An electric motor stands on a 1.52 mm sheet and drives a spray disc below it through a 6 mm shaft. Chemical must not creep up the shaft, so a standard 6 x 12 x 4 rotary lip seal goes directly under the sheet. Your part carries that seal, true to the shaft. The motor is 30 mm across and has four M3 threads, 6.5 deep, on a 22 mm circle; their screws pass up through the sheet and may pass through your part too. The disc's hub, 28 mm across, turns 16.5 mm below the sheet. The only loads are the seal's press fit and its slight drag at 6,000 rpm. It is wetted by spray. We need 400 a year.

The simplest carrier is a ring under the motor's own screws: no extra fasteners, and one hole pattern places motor, sheet and seal, with the seal within about 0.2 mm of the shaft's axis.

It is 4 mm thick, as deep as the seal, and 30 mm across like the motor. The 12 mm bore is reamed, because the seal is held by its press fit alone. A sharp edge would shave the seal, which is slightly oversize, as it is pressed in. So the end that faces the disc, where the seal enters, has a lead-in chamfer, 0.5 mm deep at 30 degrees to the axis, which opens the mouth to 12.6 mm and leaves 3.5 mm of bore to grip the seal. Four 3.4 mm holes on the 22 mm circle leave 3.3 mm of metal towards the bore, 3.0 mm at its mouth, and 2.3 mm towards the edge. M3 x 10 screws then reach 4.5 mm into the motor, short of the bottom of its threads. More than 10 mm stays free between their heads and the hub.

Turned 6061-T6 is quick here: face, drill, chamfer, ream and part off in one chucking, then drill four holes in a jig. It is anodised black against the spray.

The part in CadQuery (millimetres):

```python
"""Seal holder."""

import math
import cadquery as cq

M3_CLEAR = 3.4
DISC_MOTOR_D = 30
DISC_MOTOR_PCD = 22
LIP_D = 12
LIP_W = 4
LEAD_IN, LEAD_IN_ANGLE = 0.5, 30  # depth, and angle to the axis

holder = cq.Workplane("XY").circle(DISC_MOTOR_D / 2).circle(LIP_D / 2).extrude(LIP_W)

# the seal enters at z = 0, the end that faces the disc
lead_in = LEAD_IN * math.tan(math.radians(LEAD_IN_ANGLE))
holder = holder.faces("<Z").edges("%CIRCLE").edges(cq.selectors.RadiusNthSelector(0)).chamfer(LEAD_IN, lead_in) if False else holder.cut(
    cq.Workplane("XZ")
    .polyline([(0, 0), (LIP_D / 2 + lead_in, 0), (LIP_D / 2, LEAD_IN), (0, LEAD_IN)])
    .close()
    .revolve(360, (0, 0), (0, 1))
)

holder = (
    holder.cut(
        cq.Workplane("XY")
        .polarArray(DISC_MOTOR_PCD / 2, 45, 360, 4)
        .circle(M3_CLEAR / 2)
        .extrude(LIP_W)
    )
)

result = holder
```
